Three power leads leave a servo motor's aluminium frame through a window, and an earth lead joins their row outside it. This part guides all four out, and liquid resin is poured into the motor through it.

Datum: the flat seat on the frame, at the middle of the row of leads; z outward, y toward the flange.

- Leads 2.2 mm thick, 3.8 mm apart along x. Window 18 x 4.4 mm.
- Seat recess 20.7 mm wide, y -4.85 to 10.55. Liquid gasket seals the foot to it, against resin and coolant.
- M3 fixing thread at (5.7, 7).
- Earth lug at (-5.7, 5.6), 4.5 mm high with its screw; its crimp barrel, 3.3 mm thick, stands in the row of leads and reaches z 7. Cover the lug.
- Rubber seal 16.6 x 5.4 x 2.2 mm round the leads, squeezed at its edges, above the resin.
- Snap cap, 20 x 9 mm outside and 18 x 7 x 4.7 inside, seated at z 9.7. Its windows, 3 x 1.6 mm, lie at x ±5.3 on both long sides, from 1.2 mm above its rim.
- 200 V, 90 °C, coolant. Mould with two slides at most. 20,000 a year.

Flame-retardant, glass-filled PBT suits a part that stands next to live leads at 90 °C. The mould parts at the foot, and its two slides form the barbs for the cap.

A way 15.2 x 4 mm runs straight up through the block. The leads pass through it and the resin goes in beside them. Above it a pocket of 16 x 4.8 mm squeezes the seal by 0.6 mm each way. The pocket is 3.4 mm deep for a 2.2 mm seal, because squeezed rubber has to grow somewhere.

Toward the flange a 3 mm foot takes the fixing screw, and a hood, 4.9 mm high inside, covers the earth lug and is open toward its lead. Two tongues, 2.4 mm long, enter the window's ends and locate the block. Notches under the cap's latches let a blade lift it.

The model, in FreeCAD:

```python
"""Outlet block. Screwed into its seat on the frame; two tongues enter the ends of the window."""

import math

import FreeCAD as App
import Part
from FreeCAD import Vector

BODY_HALF = 39
M3_CLEAR = 3.4
HEAD_BORE = 6.2
OUTLET_W = 20
OUTLET_DEEP = 9
OUTLET_TOP = 54.5
OUTLET_SEAM = 48.5
OUTLET_R = 0.6
OUTLET_FOOT = BODY_HALF - 0.2
LEAD_PITCH = 3.8
LATCH_X, LATCH_W, LATCH_H, LATCH_UP, LATCH_BARB, LATCH_PLAY = 5.3, 3, 1.6, 1.2, 0.4, 0.15
CAP_WALL = 1
CAP_ROOF = 1.3
PRY_NOTCH = (3.6, 0.6, 1.2)
WINDOW_W, WINDOW_DEEP, WINDOW_R = 18, 4.4, 1.3
FOOT_AHEAD, FOOT_T, OUTLET_SCREW_AHEAD, EARTH_AHEAD = 10.3, 3, 7, 5.6
HOOD_W, HOOD_H, HOOD_WALL = 6.7, 4.9, 1.05
BARREL_D = 3.3
SEAL_POCKET = (16, 4.8, 3.5)
WIRE_SEAL_GRIP = 0.6
LEAD_XS = [(k - 1.5) * LEAD_PITCH for k in range(4)]
EARTH_AT, OUTLET_SCREW_AT = (LEAD_XS[0], EARTH_AHEAD), (LEAD_XS[-1], OUTLET_SCREW_AHEAD)
OUTLET_BASE = (OUTLET_W + 0.2, OUTLET_DEEP + 0.2)


def rounded(corners, inset, z):
    """A wire at height z through square corners (x, y, radius), counterclockwise, moved in by inset.

    An inside corner has a negative radius.
    """
    arcs = []
    for i, (x, y, radius) in enumerate(corners):
        corner = Vector(x, y, 0)
        before = Vector(*corners[i - 1][:2], 0)
        after = Vector(*corners[(i + 1) % len(corners)][:2], 0)
        n1 = Vector(0, 0, 1).cross((corner - before).normalize())
        n2 = Vector(0, 0, 1).cross((after - corner).normalize())
        centre = corner + (n1 + n2) * radius + Vector(0, 0, z)
        arcs.append([centre - n * (radius - inset) for n in (n1, (n1 + n2).normalize(), n2)])
    edges = []
    for arc, following in zip(arcs, arcs[1:] + arcs[:1]):
        edges.append(Part.Arc(*arc).toShape())
        edges.append(Part.LineSegment(arc[2], following[0]).toShape())
    return Part.Wire(edges)


def rectangle(wide, deep, radius, x=0, y=0):
    """The corners of a rounded rectangle centred on (x, y)."""
    return [(x + i * wide / 2, y + j * deep / 2, radius) for i, j in ((-1, -1), (1, -1), (1, 1), (-1, 1))]


def tapered(corners, z, high, taper):
    """A solid from z to z + high that narrows by taper degrees on each side."""
    inset = abs(high) * math.tan(math.radians(taper))
    return Part.makeLoft([rounded(corners, 0, z), rounded(corners, inset, z + high)], True, True)


OUTLET_H = OUTLET_SEAM - OUTLET_FOOT
CAP_H = OUTLET_TOP - OUTLET_SEAM
SPOUT = (OUTLET_W - 2 * CAP_WALL - 0.3, OUTLET_DEEP - 2 * CAP_WALL - 0.3, CAP_H - CAP_ROOF - 0.1)  # the part of the block inside the cap
NECK_L = 2.4
WIRE_WAY = (15.2, 4)
SEAL_SEAT = OUTLET_H + CAP_H - CAP_ROOF - SEAL_POCKET[2]  # squeezed across by 12 to 26 %, the seal grows toward the cap
LATCHES = [(side * LATCH_X, 0) for side in (1, -1)]


def wire_way(high):
    """The leads' room above the frame's window; the resin is poured in through it."""
    return tapered(rectangle(*WIRE_WAY, 0.5), 0, high, 0.6)


def outlet_underside():
    """All that is hollow from below: the wires' way and the earth lug's hood."""
    x, y = EARTH_AT
    left, right = x - HOOD_W / 2, x + HOOD_W / 2
    near, far = y - HOOD_W / 2, y + HOOD_W / 2
    way_in = right - (HOOD_W + BARREL_D) / 2  # the lug's way in from the leads
    hood = [
        (way_in, y - EARTH_AHEAD, 0.8),
        (right, y - EARTH_AHEAD, 0.8),
        (right, far, 0.8),
        (left, far, 0.8),
        (left, near, 0.8),
        (way_in, near, -0.01),
    ]
    return wire_way(SEAL_SEAT).fuse(tapered(hood, 0, HOOD_H, 0.6)).removeSplitter()


def tongue_wire(inset, z):
    """The outline of the tongue at the +x end of the window."""
    cx = (WINDOW_W - 0.2) / 2 - WINDOW_R
    cy = (WINDOW_DEEP - 0.2) / 2 - WINDOW_R
    r = WINDOW_R - inset
    inner = (WIRE_WAY[0] + 0.1) / 2 + inset
    angle = math.acos((inner - cx) / r)
    upper = [Vector(cx + r * math.cos(a), cy + r * math.sin(a), z) for a in (0, angle / 2, angle)]
    lower = [Vector(p.x, -p.y, z) for p in reversed(upper)]
    return Part.Wire([
        Part.Arc(*lower).toShape(),
        Part.LineSegment(lower[2], upper[0]).toShape(),
        Part.Arc(*upper).toShape(),
        Part.LineSegment(upper[2], lower[0]).toShape(),
    ])


top = OUTLET_H + SPOUT[2]
block = tapered(rectangle(*OUTLET_BASE, OUTLET_R + 0.1), 0, OUTLET_H, 0.6)
block = block.fuse(tapered(rectangle(*SPOUT[:2], 0.5), OUTLET_H, SPOUT[2], 0.5)).removeSplitter()
for x, _ in LATCHES:  # for a blade, under each latch
    for side in (1, -1):
        corner = Vector(x - PRY_NOTCH[0] / 2, side * OUTLET_DEEP / 2 - PRY_NOTCH[1], OUTLET_H - PRY_NOTCH[2])
        block = block.cut(Part.makeBox(PRY_NOTCH[0], 2 * PRY_NOTCH[1], PRY_NOTCH[2], corner))

# foot, hood and tongues
for wide, high in ((OUTLET_BASE[0], FOOT_T), (HOOD_W + 2 * HOOD_WALL, HOOD_H + HOOD_WALL)):
    corners = rectangle(wide, FOOT_AHEAD, OUTLET_R + 0.1, (wide - OUTLET_BASE[0]) / 2, FOOT_AHEAD / 2)
    block = block.fuse(tapered(corners, 0, high, 0.6)).removeSplitter()
block = block.cut(Part.makeCone(HEAD_BORE / 2 - 0.1, HEAD_BORE / 2, OUTLET_H - FOOT_T, Vector(*OUTLET_SCREW_AT, FOOT_T)))
block = block.cut(Part.makeCone(M3_CLEAR / 2, M3_CLEAR / 2 + 0.05, FOOT_T, Vector(*OUTLET_SCREW_AT, 0)))
tongue = Part.makeLoft([tongue_wire(0, 0), tongue_wire(NECK_L * math.tan(math.radians(3)), -NECK_L)], True, True)
block = block.multiFuse([tongue, tongue.rotated(Vector(0, 0, 0), Vector(0, 0, 1), 180)]).removeSplitter()

# barbs for the cap
foot, wall = OUTLET_H + LATCH_UP + LATCH_PLAY, SPOUT[1] / 2 - 0.1
half = LATCH_W / 2 - LATCH_PLAY
barbs = []
for x, _ in LATCHES:
    for side in (1, -1):
        points = [
            (side * wall, foot),
            (side * (wall + 0.2 + LATCH_BARB), foot),
            (side * (wall + 0.2 + LATCH_BARB), foot + 0.3),
            (side * wall, foot + LATCH_H - 2 * LATCH_PLAY),
        ]
        barb = Part.makePolygon([Vector(x - half, y, z) for y, z in points + points[:1]])
        barbs.append(Part.Face(barb).extrude(Vector(2 * half, 0, 0)))
block = block.multiFuse(barbs).removeSplitter()
block = block.cut(outlet_underside())

# the seal's pocket, with a lead-in
block = block.cut(tapered(rectangle(*SEAL_POCKET[:2], 1), top, SEAL_SEAT - top, 0.7)).removeSplitter()
rim = [
    e for e in block.Edges
    if e.CenterOfMass.z > top - 0.01
    and abs(e.CenterOfMass.x) < SEAL_POCKET[0] / 2 + 0.01
    and abs(e.CenterOfMass.y) < SEAL_POCKET[1] / 2 + 0.01
]
block = block.makeChamfer(WIRE_SEAL_GRIP / 2 + 0.05, rim)

result = block
Part.show(result)
```
